In a compact gear train this double gear runs loose on the output shaft, which turns eleven times slower. Datum: the shaft's axis at the motor's height; z toward the wheel.

- Shaft journal: 3.2 mm at z 5.3, narrowing 0.6° a side toward negative z.
- Driven by a 17-tooth pinion 11.25 mm away, shifted +0.1, tip radius 4.85, z -6.7 to -4.2. Ratio 17:28.
- Drives a 33-tooth gear on that same axis, shifted -0.45, tip radius 8.7, z 3.4 to 5.1. Ratio 12:33. All teeth module 0.5, 20°.
- Between the two, a disc of 7.18 mm radius turns on the neighbouring axis from z -4.2 to -1.85.
- Thrust faces at z -6.8 and 5.3. From the lower one a spigot rises to z -5.2, 4.8 mm across at its foot and narrowing 3° a side; during assembly it alone locates this gear.
- 8.8 mN m at stall, before losses; 979 rpm.
- 100,000 a year.

The two meshes lie at opposite ends of the shaft, so this becomes a long sleeve with a 28-tooth wheel at the bottom and a 12-tooth pinion at the top. I mould it in acetal, which slides well on a greased plastic shaft.

The wheel stops at z -4.6, 0.4 mm below the neighbouring disc. The hub above is 7.6 mm across, leaving 0.27 mm beside that disc.

The pinion is shifted by +0.45 of the module, against undercut and to match its mate. Its root radius of 2.45 mm leaves 0.75 mm over the bore, and 0.46 mm at the mouth of the lead-in. At stall it carries 8.8 / 3 = 2.9 N.

The bore follows the journal's taper with 0.2 mm of play. The same taper lets the long core pull out.

A 5.3 mm recess below drops over the spigot with 0.25 mm all round. It centres the gear until the shaft is through, then runs clear.

The model, in CadQuery:

```python
"""Idler gear."""

from math import acos, cos, degrees, pi, radians, sin, tan
import cadquery as cq


class Gear:
    def __init__(self, teeth, shift, tip_r, root_r):
        self.teeth, self.shift, self.tip_r, self.root_r = teeth, shift, tip_r, root_r


FINE_DRAFT = 0.6
RUN = 0.2
MODULE, PRESSURE_ANGLE, THINNING, ROOT_ROUND = 0.5, 20, 0.04, 0.15
IDLER_WHEEL = Gear(28, -0.1, 7.55, 6.25)
IDLER_PINION = Gear(12, 0.45, 3.7, 2.45)
JOURNAL_D = 3.2
INNER_THRUST = -6.8
END_FLOAT = 0.1
STACK_BOTTOM = INNER_THRUST + END_FLOAT
SPIGOT_D = 4.8
SPIGOT_TOP = -5.2
SPIGOT_PLAY = 0.5
RECESS_TOP = SPIGOT_TOP + 0.3
CROWN_BACK = -4.2
SECOND_BOTTOM, SECOND_TOP = 3.4, 5.1
OUTPUT_BOTTOM = SECOND_TOP + 2 * END_FLOAT


def post(d, z0, z1, draft):
    """A round post along z, d across at z0 and narrowing toward z1 by the draft."""
    height = abs(z1 - z0)
    far = d / 2 - height * tan(radians(draft))
    way = cq.Vector(0, 0, 1 if z1 > z0 else -1)
    return cq.Workplane(obj=cq.Solid.makeCone(d / 2, far, height, cq.Vector(0, 0, z0), way))


def funnel(d, z, way, size=0.3):
    """The lead-in of a hole that starts at z and runs up (way 1) or down (way -1)."""
    return post(d + 2 * size, z, z + way * size, 45)


def base_radius(gear):
    return MODULE * gear.teeth / 2 * cos(radians(PRESSURE_ANGLE))


def half_tooth(gear, r):
    """Half the angle, in radians, that an involute tooth fills at a radius."""
    angle, involute = radians(PRESSURE_ANGLE), lambda a: tan(a) - a
    thickness = MODULE * (pi / 2 + 2 * gear.shift * tan(angle)) - THINNING
    return thickness / (MODULE * gear.teeth) + involute(angle) - involute(acos(min(base_radius(gear) / r, 1)))


def spur(gear, z, tooth_at=0, gap_at=None):
    """An involute gear's outline with round roots at height z; a tooth, or else a gap, lies at the given angle."""
    step, toe_r, foot_r = 360 / gear.teeth, gear.root_r + ROOT_ROUND, base_radius(gear)
    phase = tooth_at if gap_at is None else gap_at + step / 2
    mid_r = (2 * foot_r + gear.tip_r) / 3
    foot, mid, tip = [degrees(half_tooth(gear, r)) for r in (foot_r, mid_r, gear.tip_r)]
    polar = lambda r, a: (r * cos(radians(a)), r * sin(radians(a)))
    outline = cq.Workplane("XY", origin=(0, 0, z)).moveTo(*polar(toe_r, phase - foot))
    for k in range(gear.teeth):
        a = phase + k * step
        outline = (
            outline.lineTo(*polar(foot_r, a - foot))
            .threePointArc(polar(mid_r, a - mid), polar(gear.tip_r, a - tip))
            .lineTo(*polar(gear.tip_r, a + tip))
            .threePointArc(polar(mid_r, a + mid), polar(foot_r, a + foot))
            .lineTo(*polar(toe_r, a + foot))
            .threePointArc(polar(gear.root_r, a + step / 2), polar(toe_r, a + step - foot))
        )
    return outline.close()


def journal_at(z):
    """The diameter of the output gear's drafted journal at a height."""
    return JOURNAL_D - 2 * (OUTPUT_BOTTOM - z) * tan(radians(FINE_DRAFT))


def spigot_recess(body):
    """In a gear's underside; it stands clear of the spigot once the gear runs on its axle."""
    return (
        body.cut(post(SPIGOT_D + SPIGOT_PLAY, STACK_BOTTOM, RECESS_TOP, 3))
        .cut(funnel(SPIGOT_D + SPIGOT_PLAY - 0.03, STACK_BOTTOM, 1))
    )


wheel_top, pinion_top = CROWN_BACK - 0.4, SECOND_TOP + END_FLOAT
hub_top, bore = SECOND_BOTTOM - 0.5, journal_at(pinion_top) + RUN
gear = (
    spur(IDLER_WHEEL, STACK_BOTTOM, gap_at=0).extrude(wheel_top - STACK_BOTTOM)
    .union(post(2 * IDLER_PINION.tip_r + 0.2, wheel_top, hub_top, FINE_DRAFT))
    .union(spur(IDLER_PINION, hub_top).extrude(pinion_top - hub_top))
)
gear = (
    spigot_recess(gear)
    .cut(post(bore, pinion_top, RECESS_TOP, FINE_DRAFT))
    .cut(funnel(bore - 0.02, pinion_top, -1))
)

result = gear
```
